A side board on a farm carrier has to lock by itself when it is pushed shut from outside. This part is the tip of the latch and sits in the end of a steel tube, 16 mm outside and 12 inside, that a spring pushes rearward with 8 to 15 N. Measured from the tube's end, which is level with the post's face, a 3 mm pin crosses the tube 5.5 mm back; it lies level and points from the inside of the bed to the outside. The board's end plate stands 3 mm ahead; it is 8 mm thick and has a slot 17 mm wide. Pulling the handle draws the tube back 9.5 mm, which must free the board. A load that slides sideways pushes the board outward with up to 580 N at the latch. It is exposed to rain and dust. 240 a year.

The tip must stand out less than 12.5 mm, the gap and the travel together, or the handle would not free the board. I take 9: 3 mm cross the gap, 6 mm engage in the slot, and when drawn the tip is 3.5 mm clear of the plate.

The end is bevelled at 22 degrees, toward the outside. There the bolt stands out only 2.5 mm, less than the 3 mm gap, so the closing plate always meets the slope and pushes the bolt in. The other flank keeps its full length, and it is the one that holds the load.

The head is 16 mm, like the tube, and fits the 17 mm slot. An 11.8 mm shank, 14 mm long, goes into the tube, with a 3 mm cross hole for the pin, 5.5 mm from the shoulder. The hole runs across the bolt in the direction of the slope, so the pin keeps the bevel facing outward. At 580 N, 6 mm out, the shank sees 22 MPa. C45 resists wear on the slope. The bolt is turned, then milled and drilled, and zinc plated.

CAD program (build123d, mm):

```python
"""Latch bolt. Pinned in the handle with its bevel outward (+x), so the board latches when it is pushed shut"""

import math
from build123d import *

BED_FRONT = 315
POST_D = 30
POST_WALL = 2
BOARD_GAP = 3
HANDLE_D = 16
HANDLE_WALL = 2
LATCH_BITE = 6
BOLT_SHANK_L, BOLT_BEVEL = 14, 22  # the bevel in degrees
COLLAR_T = 7
CUT = Mode.SUBTRACT
HANDLE_TIP, BOLT_L = BED_FRONT + POST_D, BOARD_GAP + LATCH_BITE
COLLAR_Y = BED_FRONT + POST_D - POST_WALL  # inner face of the post's rear wall; a collar on the tube rests there, and the pin goes through the collar's middle


def outline(points):
    """A polygon through (x, y), or (x, y, corner radius)."""
    with BuildSketch() as sketch:
        with BuildLine():
            Polyline(*[p[:2] for p in points], close=True)
        make_face()
        for x, y, r in (p for p in points if len(p) == 3):
            fillet(sketch.vertices().sort_by_distance((x, y, 0))[0], r)
    return sketch.sketch


def chamfered(profile):
    """A turned profile of (diameter, z) with its chamfers, given as (diameter, z, size), drawn out."""
    points = []
    for k, (d, z, *size) in enumerate(profile):
        for d2, z2, *_ in (profile[k - 1], profile[(k + 1) % len(profile)]) if size else ():
            share = size[0] / math.hypot((d2 - d) / 2, z2 - z)
            points.append((d + (d2 - d) * share, z + (z2 - z) * share))
        points += [] if size else [(d, z)]
    return points


def half_section(profile):
    return Plane.XZ * outline([(d / 2, z) for d, z in chamfered(profile)])


BOLT_SHANK_D, BOLT_PIN_Z = HANDLE_D - 2 * HANDLE_WALL - 0.2, COLLAR_Y - COLLAR_T / 2 - HANDLE_TIP
LATCH_BOLT = [(0, -BOLT_SHANK_L), (BOLT_SHANK_D, -BOLT_SHANK_L, 0.5), (BOLT_SHANK_D, 0), (HANDLE_D, 0, 0.3), (HANDLE_D, BOLT_L), (0, BOLT_L)]

r = HANDLE_D / 2
with BuildPart() as bolt:
    revolve(half_section(LATCH_BOLT), Axis.Z)
    extrude(Plane.XZ * outline([(-r, BOLT_L), (r, BOLT_L - HANDLE_D * math.tan(math.radians(BOLT_BEVEL))), (r, BOLT_L)]), r, both=True, mode=CUT)
    with Locations(Location((0, 0, BOLT_PIN_Z), (0, 90, 0))):
        Hole(1.5)

result = bolt.part
```
